Two inductive sensors must tell where a latch piston stands, and they need something to see on the end of its 13.8 mm rod. The rod's end has an M5 thread, 10 deep. Take that end face at the start of the stroke as datum, and measure backward.

The sensors have a range of 1.5 mm on steel. They look at the axis from 11.6 mm away, at 3.5 and 19.5, and switch roughly 0.5 mm before and after steel covers their centres. The first may be on only within the first 2.5 mm of travel. The second may be on only between 15 and 18.5, as the latch clamps at about 16.5 and runs on to 20 when there is no tool.

The rod leaves a 14 mm bore that ends at 0.8 and opens into a 26 mm well. At full travel, 4.3 mm is free behind the rod. Build 120 a year.

A narrow rim on a neck gives both signals. The rim is 2 mm thick and lies from 1.8 to 3.8 behind the rod's end. It covers the first sensor for 1.7 mm of travel and the second from 15.7 to 17.7. With 0.5 mm of switching spread, both stay inside their limits, and a piston that overruns without a tool leaves the second sensor dark.

At 22 mm across, the rim passes 0.6 mm from the sensors and clears the well by 2 mm. The 13 mm neck fits into the 14 mm bore, where the rod's end starts, and holds the rim 1 mm off the well's floor.

Inductive sensors see any metal, but steel from farthest away, and the target carries nothing, so free-cutting steel, turned and zinc plated, will do. One M5 countersunk screw holds it: the cone centres the target on the rod, and the head stays within the 3.8 mm thickness, with 0.5 mm free behind.

CAD program (CadQuery, mm):

```python
"""Sensor target. z = 0 is the face on the rod's end, and backward is -z."""

import cadquery as cq

CLEARANCE = {3: 3.4, 5: 5.5, 6: 6.6, 8: 9, 16: 17.5}
TARGET_D, TARGET_T, TARGET_NECK_D, TARGET_RIM_T = 22, 3.8, 13, 2
TARGET_SCREW_M = 5
TARGET_SINK_D = 11.4

target = (
    cq.Workplane("XY")
    .circle(TARGET_NECK_D / 2)
    .extrude(-TARGET_T)
    .faces("<Z")
    .workplane()
    .circle(TARGET_D / 2)
    .extrude(-TARGET_RIM_T)
    .faces("<Z")
    .workplane()
    .cskHole(CLEARANCE[TARGET_SCREW_M], TARGET_SINK_D, 90)
)

result = target
```
